The forearm of a welding robot turns on this shaft; 400 a year. Measure along its axis from the floor of the reducer's recess, forward, in mm.

At 0 the reducer's output drives it: recess 76 across and 4 deep, eight M6 on a 58 circle. The screws go in from the front. From 86 to 96 sits a ball bearing, 80 × 100 × 10, which floats in the housing, so the shaft must hold it both ways. The housing ends at 96. At 111 the forearm seats, with an 80 spigot 5 long, eight M6 on a 138 circle (first at 22.5°) and a 6 mm dowel at radius 68, at 0°.

A fixed tube, 32 across, passes through the middle. From 34 on, motor leads lie round it, out to radius 25.

Peak torque: 200 N m; bending: 330 N m. A 6 mm gauge key must find the zero position. It lies in a notch in the housing's end, 90° anticlockwise from the dowel as seen from the front, and reaches in to radius 72.

Everything here is round, so it is turned, from a billet of C45. The screws that drive it set its inside: their 10 mm heads on a 58 mm circle need 68 mm, so the bore is 72 mm, which also clears the leads. A 12 mm web at the rear takes the screws, each loaded with 200 / (8 × 0.029) = 0.86 kN, and has a 33 mm hole round the fixed tube.

The bearing sits on an 80 mm journal, between an 86 mm shoulder and a snap ring. That ring's groove, 78.2 mm across, is the weakest section. It leaves 3.1 mm of wall and a modulus of 13,200 mm³, so 330 N m gives 25 MPa.

The front flange is 150 mm across and 13 mm thick, enough for the M6 threads, and runs 2 mm clear of the housing. A notch in its rim takes the gauge key.

The model, in build123d:

```python
"""Roll shaft. Z runs forward along its axis; the floor of the reducer's recess is at z = 296."""

import math
from collections import namedtuple
from build123d import *

STOCK = 3
PITCH = {3: 0.5, 4: 0.7, 5: 0.8, 6: 1, 8: 1.25, 10: 1.5, 12: 1.75, 16: 2, 20: 1.5, 25: 1.5}
CLEAR = {3: 3.4, 4: 4.5, 5: 5.5, 6: 6.6, 8: 9, 10: 11, 12: 13.5, 16: 18}
HEAD = {3: 5.5, 4: 7, 5: 8.5, 6: 10, 8: 13, 10: 16, 12: 18, 16: 24}
LEAD_IN = 0.5
RAMP_ANGLE, RAMP_L = 20, 3  # leads an O-ring into its bore
SLIP = 0.04  # off the diameter of a spigot that slides into its bore
WIDE_PLAY = 0.05  # more for wide seats that centre no gear
TIGHT = 0.01  # on the diameter of a bearing's journal (k5)
NOTCH_W = 6
Holes = namedtuple("Holes", "face at d depth kind through sink", defaults=("plain", True, None))
Bores = namedtuple("Bores", "face steps")
Flat = namedtuple("Flat", "face size r deep")
Notch = namedtuple("Notch", "face start end deep")
PinSlot = namedtuple("PinSlot", "face at d deep")
SnapRing = namedtuple("SnapRing", "shaft groove groove_w t w")
SW_80 = SnapRing(80, 78.2, 2.2, 2, 2.8)


def facing(way, x=0, y=0, z=0):
    """The plane through a point that looks along an axis, such as "-Y"."""
    normal = Vector(*[(way[1] == axis) * (1 if way[0] == "+" else -1) for axis in "XYZ"])
    return Plane((x, y, z), x_dir=(0, 1, 0) if way[1] == "X" else (1, 0, 0), z_dir=normal)


def polar(r, angle):
    return r * math.cos(math.radians(angle)), r * math.sin(math.radians(angle))


def circle_of(count, d, first=0):
    return [polar(d / 2, first + k * 360 / count) for k in range(count)]


def slot_ends(slot):
    """The two end circles of a dowel's slot, 1 to each side of it."""
    at = Vector(*slot.at)
    return [(*tuple(at + at.normalized() * way)[:2], (slot.d + SLIP) / 2) for way in (-1, 1)]


def journal_groove(journal, d, low, high):
    """The corners of a snap ring's groove in a bearing's journal."""
    r = (journal + TIGHT) / 2
    return [(r, low), (d / 2, low), (d / 2, high), (r, high)]


def tapped(face, at, size, depth, through=False):
    return Holes(face, at, size, depth, "tap", through)


def clearance(face, at, size, depth, sunk=0):
    return Holes(face, at, CLEAR[size], depth, sink=(math.ceil(HEAD[size] + 1), sunk) if sunk else None)


UNDER = facing("-Z")
ROLL_NOSE = 392
J4_OUTPUT_X = 300
J4_OUTPUT_HOLES = circle_of(8, 58)
J4_RECESS = 76
ROLL_FLANGE, ROLL_FLANGE_X, ROLL_JOURNAL, ROLL_SPIGOT = 150, 407, 80, 80
ROLL_HOLES, ROLL_PIN, ROLL_PIN_D = circle_of(8, 138, 22.5), [(68, 0)], 6
CONDUIT_D = 32
B_6816 = (80, 100, 10, 89)


def spun(profile, at=Plane.XY):
    """A solid of revolution about the plane's Z from (radius, z) corners."""
    points = [Vector(r, 0, z) for k, (r, z) in enumerate(profile) if (r, z) != profile[k - 1]]
    return Solid.revolve(Face(Wire.make_polygon(points)), 360, Axis.Z).moved(at.location)


def oblong(x0, x1, y0, y1, r):
    return [(x1 - r, y0 + r, r), (x1 - r, y1 - r, r), (x0 + r, y1 - r, r), (x0 + r, y0 + r, r)]


def centred(w, h, r):
    return oblong(-w / 2, w / 2, -h / 2, h / 2, r)


def around(circles, inset=0):
    """The outline that a belt takes round the circles (x, y, radius), counter-clockwise."""
    circles = [(Vector(x, y), r - inset) for x, y, r in circles]
    normals = []
    for (a, ra), (b, rb) in zip(circles, circles[1:] + circles[:1]):
        way = b - a
        normals.append(math.atan2(way.Y, way.X) - math.acos((ra - rb) / way.length))
    on = lambda k, angle: circles[k][0] + Vector(math.cos(angle), math.sin(angle)) * circles[k][1]
    edges = []
    for k, (_, r) in enumerate(circles):
        if abs(r) > 1e-9:
            sweep = (normals[k] - normals[k - 1]) % math.tau - (math.tau if r < 0 else 0)
            edges.append(Edge.make_three_point_arc(*(on(k, normals[k - 1] + sweep * f) for f in (0, 0.5, 1))))
        edges.append(Edge.make_line(on(k, normals[k]), on((k + 1) % len(circles), normals[k])))
    return Wire(edges)


def plate(circles, z0, z1, at=Plane.XY, inset=0):
    return Solid.extrude(Face(around(circles, inset)).moved(at.offset(z0).location), at.z_dir * (z1 - z0))


def hole_shape(holes):
    """One hole of a pattern, from its face down; a blind thread ends in its tap drill."""
    r, deep = holes.d / 2, -holes.depth
    profile = [(0, 0), (holes.sink[0] / 2, 0), (holes.sink[0] / 2, -holes.sink[1]), (r, -holes.sink[1])] if holes.sink else [(0, 0), (r, 0)]
    profile.append((r, deep))
    if holes.through:
        return spun(profile + [(0, deep)])
    if holes.kind == "tap":
        r, end = r - PITCH[holes.d] / 2, deep - 3 * PITCH[holes.d]
        profile += [(r, deep), (r, end)]
        deep = end
    return spun(profile + [(0, deep - r * math.tan(math.radians(20)))])


def bore_shape(bores, above=STOCK + 2):
    """Stepped bores, cut from above their face so that the casting's stock goes too."""
    profile, level = [(0, above)], above
    for d, depth, *fit in bores.steps:
        mouth = min(level, 0)
        wide, long = (RAMP_L * math.tan(math.radians(RAMP_ANGLE)), RAMP_L) if fit == ["seal"] else (LEAD_IN, LEAD_IN)
        profile += [(d / 2 + wide, level), (d / 2 + wide, mouth), (d / 2, mouth - long)] if fit else [(d / 2, level)]
        profile.append((d / 2, -depth))
        level = -depth
    return spun(profile + [(0, level)], bores.face)


def places(holes, lift=0):
    return [holes.face.location * Pos(x, y, lift) for x, y in holes.at]


def machine(*features):
    """Cuts flats, notches, slots, bores and hole patterns from the piece that is being built."""
    for flat in (f for f in features if isinstance(f, Flat)):
        add(plate(centred(*flat.size, flat.r), 0, flat.deep, flat.face), mode=Mode.SUBTRACT)
    for notch in (f for f in features if isinstance(f, Notch)):
        add(plate([(*notch.start, NOTCH_W / 2), (*notch.end, NOTCH_W / 2)], -notch.deep, STOCK, notch.face), mode=Mode.SUBTRACT)
    for slot in (f for f in features if isinstance(f, PinSlot)):
        add(plate(slot_ends(slot), -slot.deep, STOCK, slot.face), mode=Mode.SUBTRACT)
    for cuts in ([bore_shape(f) for f in features if isinstance(f, Bores)],
                 [hole_shape(f).moved(place) for f in features if isinstance(f, Holes) for place in places(f)]):
        if cuts:
            add(cuts, mode=Mode.SUBTRACT)


ROLL_WEB, ROLL_BACK = (J4_OUTPUT_X - 4, J4_OUTPUT_X + 8), ROLL_NOSE + 2
ROLL_BORE = CONDUIT_D + 1  # keeps the conduit off the reducer's fast input
ROLL_BEARING_X, ROLL_RECESS = ROLL_NOSE - B_6816[2], ROLL_SPIGOT + WIDE_PLAY
ROLL_GROOVE = (SW_80.groove, ROLL_BEARING_X - SW_80.groove_w, ROLL_BEARING_X)
ROLL_SHAFT = [(ROLL_BORE / 2, ROLL_WEB[0] + LEAD_IN), (ROLL_BORE / 2 + LEAD_IN, ROLL_WEB[0]), (J4_RECESS / 2 - LEAD_IN, ROLL_WEB[0]), ((J4_RECESS - SLIP) / 2, ROLL_WEB[0] + LEAD_IN), ((J4_RECESS - SLIP) / 2, J4_OUTPUT_X + 1),
              (39.5, J4_OUTPUT_X + 3), (39.5, ROLL_BEARING_X - 7), ((ROLL_JOURNAL + TIGHT) / 2, ROLL_BEARING_X - 5), *journal_groove(ROLL_JOURNAL, *ROLL_GROOVE),
              ((ROLL_JOURNAL + TIGHT) / 2, ROLL_NOSE), (43, ROLL_NOSE), (43, ROLL_BACK),
              (ROLL_FLANGE / 2, ROLL_BACK), (ROLL_FLANGE / 2, ROLL_FLANGE_X), (ROLL_SPIGOT / 2 + LEAD_IN, ROLL_FLANGE_X), (ROLL_RECESS / 2, ROLL_FLANGE_X - LEAD_IN),
              (ROLL_RECESS / 2, ROLL_FLANGE_X - 6), (36, ROLL_FLANGE_X - 6), (36, ROLL_WEB[1]), (ROLL_BORE / 2 + LEAD_IN, ROLL_WEB[1]), (ROLL_BORE / 2, ROLL_WEB[1] - LEAD_IN)]
ROLL_WEB_HOLES = clearance(UNDER.offset(-ROLL_WEB[0]), J4_OUTPUT_HOLES, 6, ROLL_WEB[1] - ROLL_WEB[0])
ROLL_FLANGE_HOLES = tapped(UNDER.offset(-ROLL_BACK), ROLL_HOLES, 6, ROLL_FLANGE_X - ROLL_BACK, True)
ROLL_PIN_HOLE = Holes(ROLL_FLANGE_HOLES.face, ROLL_PIN, ROLL_PIN_D, ROLL_FLANGE_HOLES.depth, "ream")
ROLL_NOTCH = Notch(ROLL_FLANGE_HOLES.face, (0, -82), (0, -75), 8)

with BuildPart() as part:
    add(spun(ROLL_SHAFT))
    machine(ROLL_WEB_HOLES, ROLL_FLANGE_HOLES, ROLL_PIN_HOLE, ROLL_NOTCH)

result = part.part
```
